Rounds off the left shoulder of an android under its stretch suit, over the motor that lifts the arm sideways.

- Datum: the shoulder joint; x outward, y rearward, z up.
- Suit surface, before its top is leaned 8.3° inward about the datum: x -46 to 36, y ±42 at z = 18; x -46 to 24, y ±34 at z = 32; x -42 to 8, y ±23 at z = 41; closing at 46. Stay about 1 mm inside it.
- Motor: its front face is at y = -17, with M3 threads on a 46 mm circle about the y axis, two of them at x = ±11.5, z = 19.9. Its turning hub is 34 mm across.
- The cap swings with the motor about x, from -20° to 90°. Further inboard than x = -5 it turns inside the suit's armhole and must stay within 36 mm of that axis.
- Below z = 14 the arm needs the space.
- Load: stretched cloth only. 20 a year.

This is a free-form shell at 20 a year, so it is sintered in PA12 without a mould. Cloth is the only load, and a wall of about 2.4 mm is stiff enough to keep its shape under it. The outside lies 1.1 mm under the suit's surface.

A flat 3 mm web inside the shell bears on the motor's face. Of the six M3 threads only the two at z = 19.9 lie above the limit of z = 14, and two are enough for a cover. A channel of 6.4 mm runs from the one at x = 11.5 out through the front wall, and the one at x = -11.5 lies inboard of that wall, open to the front, so that screw and driver go straight in at both. A 35 mm opening keeps the web 0.5 mm clear of the turning hub.

The bottom is cut off level at z = 14. Inboard of x = -5 all that lies outside a 72 mm cylinder about the swing axis is cut away, so the cap turns in the armhole without dragging the cloth. That takes the whole wall there: the wall ends at x = -5, and only the web goes on, to x = -28.

CAD program (CadQuery, mm):

```python
"""Shoulder cap left."""

import math
import cadquery as cq

CLEAR = {2: 2.4, 2.2: 2.6, 2.5: 2.9, 2.9: 3.3, 3: 3.4, 4: 4.5, 5: 5.5, 6: 6.6, 8: 9, 10: 11}
ARM_OUT = 8.3
CLOTH = 1
PANEL = 2.5
ARM = [(-492, -29, 29, -30, 30, 2), (-445, -29, 29, -30, 30, 2), (-385, -33, 33, -34, 34, 2), (-325, -36, 36, -37, 37, 2), (-280, -37, 37, -37, 38, 2.1), (-262, -35, 35, -34, 37, 2.3),
       (-240, -38, 38, -37, 39, 2.2), (-180, -38, 38, -40, 42, 2.1), (-115, -36, 37, -42, 46, 2.1), (-55, -38, 40, -44, 48, 2.2), (0, -44, 41, -46, 46, 2.3), (18, -46, 36, -42, 42, 2.2),
       (32, -46, 24, -34, 34, 2.1), (41, -42, 8, -23, 23, 2), (46, -34, -12, -9, 9, 2)]


def glide(rows, at):
    """The values between rows, on curves that never overshoot them."""
    at = min(max(at, rows[0][0]), rows[-1][0])
    k = max(i for i in range(len(rows) - 1) if rows[i][0] <= at)
    h = rows[k + 1][0] - rows[k][0]
    t, out = (at - rows[k][0]) / h, []
    for c in range(1, len(rows[0])):
        before, here, after = ((rows[j + 1][c] - rows[j][c]) / (rows[j + 1][0] - rows[j][0]) for j in (max(k - 1, 0), k, min(k + 1, len(rows) - 2)))
        p, q = (2 * here * s / (here + s) if here * s > 0 else 0 for s in (before, after))
        out.append((1 + 2 * t) * (1 - t) ** 2 * rows[k][c] + t * t * (3 - 2 * t) * rows[k + 1][c] + h * t * (1 - t) * ((1 - t) * p - t * q))
    return out


def arm(z, turn):
    """The point of the section at z; turn runs from the back (0) over the left side to the front (pi)."""
    x0, x1, y0, y1, n = glide(ARM, z)
    r = (abs(math.sin(turn)) ** n + abs(math.cos(turn)) ** n) ** (-1 / n)
    return (x0 + x1 + (x1 - x0) * r * math.sin(turn)) / 2, (y0 + y1 + (y1 - y0) * r * math.cos(turn)) / 2


def under(form, z, turn, depth):
    """The point that lies depth below the form's surface, in the plane of its section."""
    x, y = form(z, turn)
    (xa, ya), (xb, yb), (xc, yc), (xd, yd) = form(z, turn - 0.02), form(z, turn + 0.02), form(z - 1, turn), form(z + 1, turn)
    run = math.hypot(xb - xa, yb - ya)
    nx, ny = (ya - yb) / run, (xb - xa) / run
    depth *= min(math.hypot(1, ((xd - xc) * nx + (yd - yc) * ny) / 2), 3.2)
    return cq.Vector(x - depth * nx, y - depth * ny, z)


def levels(start, step, end):
    count = max(1, round(abs(end - start) / step))
    return [start + (end - start) * k / count for k in range(count + 1)]


def even(form, low, high, step):
    """Heights of a loft's sections, step apart along the surface: uneven sections make a loft bulge."""
    fine = levels(low, step / 6, high)
    rings = [[(*form(z, k * math.pi / 8), z) for k in range(16)] for z in fine]
    run = [0]
    for a, b in zip(rings, rings[1:]):
        run.append(run[-1] + sum(map(math.dist, a, b)) / 16)
    return [glide(list(zip(run, fine)), s)[0] for s in levels(0, step, run[-1])]


def section(form, z, depth, count=24):
    points = [under(form, z, 2 * math.pi * k / count, depth) for k in range(count)]
    edge = cq.Edge.makeSpline(points, periodic=True, parameters=list(range(count + 1)))
    return cq.Wire.assembleEdges([edge])


def sculpt(form, span, depth):
    """The solid under a form's surface, tilted with the arm; span: from, to, step."""
    loft = cq.Solid.makeLoft([section(form, z, depth) for z in even(form, *span)])
    return cq.Workplane(obj=loft).rotate((0, 0, 0), (0, 1, 0), -ARM_OUT)


def block(x0, x1, y0, y1, z0, z1):
    return cq.Workplane("XY", origin=(x0, y0, z0)).box(x1 - x0, y1 - y0, z1 - z0, centered=False)


# The shoulder's roll unit
UNIT_LONG = 40
UNIT_HUB = 34
UNIT_CASE_CIRCLE = 46
ROLL_BACK = 23
PANEL_OUT = CLOTH + 0.1
PANEL_IN = CLOTH + PANEL
CAP_Z = 14

case_holes = [(UNIT_CASE_CIRCLE / 2 * math.cos(math.radians(60 * k)), UNIT_CASE_CIRCLE / 2 * math.sin(math.radians(60 * k))) for k in range(6)]
cap_bolts = [(x, z) for x, z in case_holes if z > CAP_Z]

span = (0, ARM[-1][0] - 2, 3)
front = ROLL_BACK - UNIT_LONG

cap = sculpt(arm, span, PANEL_OUT).cut(sculpt(arm, (-1, span[1] - PANEL, 3), PANEL_IN), clean=False)
web = block(-50, 50, front - 3, front, 0, 60).intersect(sculpt(arm, span, PANEL_OUT + 1), clean=False)
cap = cap.union(web, clean=False).intersect(block(-28, 60, -60, 60, CAP_Z, 60), clean=False)

# it turns inside the armhole
armhole = cq.Workplane("YZ", origin=(-30, 0, 0)).circle(72 / 2).extrude(30)
cap = cap.cut(block(-30, -5, -60, 60, 0, 60).cut(armhole), clean=False)

hub = cq.Workplane("XZ", origin=(0, front, 0)).circle((UNIT_HUB + 1) / 2).extrude(4)
bolts = cq.Workplane("XZ", origin=(0, front, 0)).pushPoints(cap_bolts).circle(CLEAR[3] / 2).extrude(3)
heads = cq.Workplane("XZ", origin=(0, front - 3, 0)).pushPoints(cap_bolts).circle(6.4 / 2).extrude(40)
cap = cap.cut(hub, clean=False).cut(bolts, clean=False).cut(heads, clean=False)

# What is left of the trimmed shell, without the offcuts
result = cq.Workplane(obj=max(cap.solids().vals(), key=lambda s: s.Volume()))
```
